Two fittings of a horn's thumb control have to stand on thin brass and nickel silver tubes, and each needs a base that spreads its load. One design should serve both places. The first tube is 16.0 mm outside and carries a bracket, which can be hollowed to suit your base. The second is 15.5 mm outside and carries an upright fork, 4 mm wide, that stops the thumb lever. The tubes have walls of about 0.5 mm and must not be drilled.

The fork takes 67 N along the tube, acting 10.5 mm above the tube's surface. A return spring twists the bracket, about a line square to the tube, with up to 1.7 N·m. The surroundings are damp and sweaty, and the body is silver-coloured. We need 600 a year.

A curved plate, soldered to the tube, is the natural base here. I press it from 2 mm nickel silver sheet. That is stout enough for a 4 mm wide fork to be brazed on and to pass its load out to the sides.

The inside radius is 8 mm, for the larger tube. On the 15.5 mm tube the gap grows from 0.03 mm at the crest to about 0.12 mm at the sides, which solder still fills, so one press tool does for both.

The plan is a diamond of 24 x 13 mm, with its long axis along the tube, because that is the way the load tips it. Its corners are rounded to 0.8 mm. The tipping moment is 67 x 10.5 = 700 N·mm, and it pulls on the solder with a little over 2 MPa at the ends. The bracket's twist shears it with about 4 MPa. The foot is tumbled while it is loose, but silver plated only after it is brazed and soldered, together with the horn's body, because the heat of brazing would spoil the plating.

The part in OpenSCAD (millimetres):

```openscad
// Post foot.

$fn = 96;

POST_FOOT = [8, 24, 13, 2];  // radius, length, width, t
eps = 0.01;

// The corners of a diamond.
function plate_plan(length, width) =
    [[length / 2, 0], [0, width / 2], [-length / 2, 0], [0, -width / 2]];

// A tube along x, with the top of its bore at z = 0.
module tube(radius, length, t) {
    translate([0, 0, -radius])
        rotate([0, 90, 0])
            difference() {
                cylinder(r = radius + t, h = 2 * length, center = true);
                cylinder(r = radius, h = 2 * length + 2 * eps, center = true);
            }
}

// A plate that is curved to lie on a tube along x.
module saddle_plate(radius, length, width, t) {
    intersection() {
        translate([0, 0, t - radius])
            linear_extrude(height = radius + t)
                offset(r = 0.8)
                    offset(delta = -0.8)
                        polygon(plate_plan(length, width));
        tube(radius, length, t);
    }
}

saddle_plate(POST_FOOT[0], POST_FOOT[1], POST_FOOT[2], POST_FOOT[3]);
```
